This wheel stays on a window robot's hollow hub and carries a removable ring with the cloth. Heights are from the glass.

Hub: 29.8 mm outside at its end, widening to 30 mm at the bearing, ending at 10 mm, with four 2.6 mm notches up to 12.5 mm at 0, 90, 180 and 270 degrees. Its central boss ends at 12.5 mm and takes a 2.9 mm screw with a 5.5 mm head. The hub bearing's inner ring, 30 to 32.4 mm, has its lower face at 15 mm and needs clamping. The body's hole round it is 35.4 mm wide. The body's underside is at 14 mm, with bosses down to 11.7 mm inside 23.4 mm radius and from 29.9 to 38.3 mm.

Ring: flat at 5 mm height from 46 mm radius outward, with a collar inside of 51 mm radius. Its clips hook over a rim at 11 mm. Its 60 pointed teeth, 2 mm wide, stand at 44 to 46.8 mm radius, up to 6.3 mm.

Air at 2,800 Pa below outside pressure passes through the hub. Torque peaks at 1.75 N m. Wet; 120,000 a year.

The wheel has to pass torque and air and yet seal at its edge. It is moulded in ABS, parted in the middle of its 2 mm plate.

In the centre a sleeve rises to the bearing, and clamps its inner ring when the screw is tightened. The wheel's boss ends at 12.2 mm, 0.3 mm short of the hub's, so that the sleeve lands first. A boss up to 12.5 mm would meet the hub's just as the sleeve meets the ring at 15 mm, and a ring that is 0.1 mm narrow would stay loose; with the lower boss, such a ring still leaves 0.2 mm free. Four spokes, 2.4 mm wide, enter the hub's notches and carry the torque, so the screw does not. Its head sits in a deep pocket, away from the cloth.

At the edge an unbroken foot stands on the ring's flat. The vacuum pulls the wheel down there with about 2,800 x π x 0.0488² = 21 N, which closes the joint without a gasket. The rim is 50.8 mm in radius and ends 11 mm above the glass, for the clips.

Sixty pointed teeth below the plate mesh with the ring's at any angle. Twelve ribs beside them keep the cloth from being sucked flat onto the plate, and twelve above stiffen it. A thin collar at 26.5 mm radius rises between the body's bosses as a splash guard.

The part in build123d (millimetres):

```python
"""Cleaning wheel. Its foot is unbroken, and the vacuum draws it onto the ring's flange. Its sleeve clamps the hub bearing's inner ring."""

import math
from build123d import *

BASE_Z = 14
WALL = 2
DRAFT = 0.6
PLAY = 0.1
SCREW_HOLE = 3.3
PILLAR_BORE = 6.4
RIB_T = 1.2
BEARING_D = 30
BEARING_Z = 15
BEARING_WEB_D = 35.4
BEARING_SHOULDER_D = 32.4
HUB_SEAT_Z = 12.5
BOSS_Z = HUB_SEAT_Z - 0.3  # short of the hub's boss, so that the sleeve lands on the bearing first
HUB_SPOKES = 4
CLOTH_T = 3
COLLAR_Z = 13
DOGS = 60
DOG_W = 2
DOG_R = (44, 45.7)
LEDGE_Z = CLOTH_T + WALL
WHEEL_R, WHEEL_Z, WHEEL_RIM_Z, WHEEL_RIB_Z, WHEEL_RIBS = 50.8, 6.5, 11, 3.5, 12
SPOKE_T, LABYRINTH_R = 2.4, 26.5
STANDING = (Align.CENTER, Align.CENTER, Align.MIN)
CUT = Mode.SUBTRACT


def lean(height, angle=DRAFT):
    return abs(height) * math.tan(math.radians(angle))


def drafted(sketch, root, tip, angle=DRAFT):
    """A sketch at height root, drawn up or down to height tip, narrowing by the draft angle."""
    solids = []
    for face in sketch.faces():
        face = face if face.normal_at().Z > 0 else -face
        solid = Solid.extrude_taper(face, (0, 0, abs(tip - root)), angle) if angle else Solid.extrude(face, (0, 0, abs(tip - root)))
        solids.append(Pos(0, 0, root) * (solid if tip > root else solid.mirror(Plane.XY)))
    return solids


def draw(sketch, root, tip, angle=DRAFT, mode=Mode.ADD):
    add(drafted(sketch, root, tip, angle), mode=mode)


def posts(points, root, tip, diameter, angle=DRAFT, mode=Mode.ADD):
    """Round bosses, or cored holes, of that diameter at the tip and wider at the root."""
    wide, narrow = diameter / 2 + lean(tip - root, angle), diameter / 2
    with Locations(*[(x, y, min(root, tip)) for x, y in points]):
        if angle:
            Cone(*((wide, narrow) if tip > root else (narrow, wide)), abs(tip - root), align=STANDING, mode=mode)
        else:
            Cylinder(narrow, abs(tip - root), align=STANDING, mode=mode)


def holes(points, mouth, end, diameter):
    posts(points, mouth, end, diameter, 0, CUT)


def turned(profile, mode=Mode.ADD):
    """Revolves a closed profile of (radius, z) corners about the z axis; a third number rounds that corner."""
    revolve(Plane.XZ * outline(profile), Axis.Z, mode=mode)


def outline(corners, radius=0):
    with BuildSketch() as sketch:
        with BuildLine():
            Polyline(*[corner[:2] for corner in corners], close=True)
        make_face()
        for x, y, *rounding in corners:
            if rounding or radius:
                fillet(sketch.vertices().sort_by_distance((x, y, 0))[0], rounding[0] if rounding else radius)
    return sketch.sketch


def strip(xs, ys, radius=0):
    return outline([(xs[0], ys[0]), (xs[1], ys[0]), (xs[1], ys[1]), (xs[0], ys[1])], radius)


def about(middle, width):
    return middle - width / 2, middle + width / 2


CENTRE = [(0, 0)]


def dog(rs, root, tip):
    """A tooth between two radii, with a ridge at its tip."""
    eaves = tip + math.copysign(DOG_W / 2, root - tip)
    with BuildPart() as tooth:
        extrude(Plane.YZ.offset(rs[0]) * outline([(-DOG_W / 2, root), (DOG_W / 2, root), (DOG_W / 2, eaves), (0, tip), (-DOG_W / 2, eaves)]), rs[1] - rs[0], dir=(1, 0, 0))
    return tooth.part


bore, hub, plate = BEARING_D / 2 + PLAY, BEARING_WEB_D / 2 - 0.5, (WHEEL_Z, WHEEL_Z + WALL)
with BuildPart() as wheel:
    turned([(bore, plate[0]), (WHEEL_R - WALL, plate[0]), (WHEEL_R - WALL, LEDGE_Z), (WHEEL_R - 0.4, LEDGE_Z), (WHEEL_R, LEDGE_Z + 0.8), (WHEEL_R, plate[0] + 1), (WHEEL_R - 0.05, WHEEL_RIM_Z),
            (WHEEL_R - 1.7, WHEEL_RIM_Z), (WHEEL_R - 1.8, plate[1]), (LABYRINTH_R, plate[1]), (LABYRINTH_R - 0.1, COLLAR_Z), (LABYRINTH_R - 1.4, COLLAR_Z), (LABYRINTH_R - 1.5, plate[1]),
            (hub + 0.1, plate[1]), (hub, BASE_Z), (BEARING_SHOULDER_D / 2, BEARING_Z), (bore + 0.35, BEARING_Z), (bore + 0.08, BEARING_Z - 0.3), (bore, plate[0] + 1)])
    with PolarLocations(0, WHEEL_RIBS):
        draw(strip((hub - 1, DOG_R[0] - 0.5), about(0, RIB_T + 0.1)), plate[0], WHEEL_RIB_Z)  # keep the cloth off the plate
        draw(strip((LABYRINTH_R - 0.7, WHEEL_R - 1), about(0, RIB_T)), plate[1], WHEEL_RIM_Z - 0.5, 0)
    with PolarLocations(0, HUB_SPOKES):
        for tip in (WHEEL_RIB_Z, BOSS_Z):
            draw(strip((0, hub - 0.5), about(0, SPOKE_T)), plate[0] + 1, tip)
    turned([(0, WHEEL_RIB_Z), (4.95, WHEEL_RIB_Z), (5, plate[0] + 1), (4.94, BOSS_Z), (0, BOSS_Z)])
    with PolarLocations(0, DOGS):
        add(dog((DOG_R[0] - 0.6, DOG_R[1]), plate[0], WHEEL_RIB_Z))
    posts(CENTRE, WHEEL_RIB_Z, BOSS_Z - WALL, PILLAR_BORE, mode=CUT)
    holes(CENTRE, BOSS_Z - WALL, BOSS_Z, SCREW_HOLE)

result = wheel.part
```
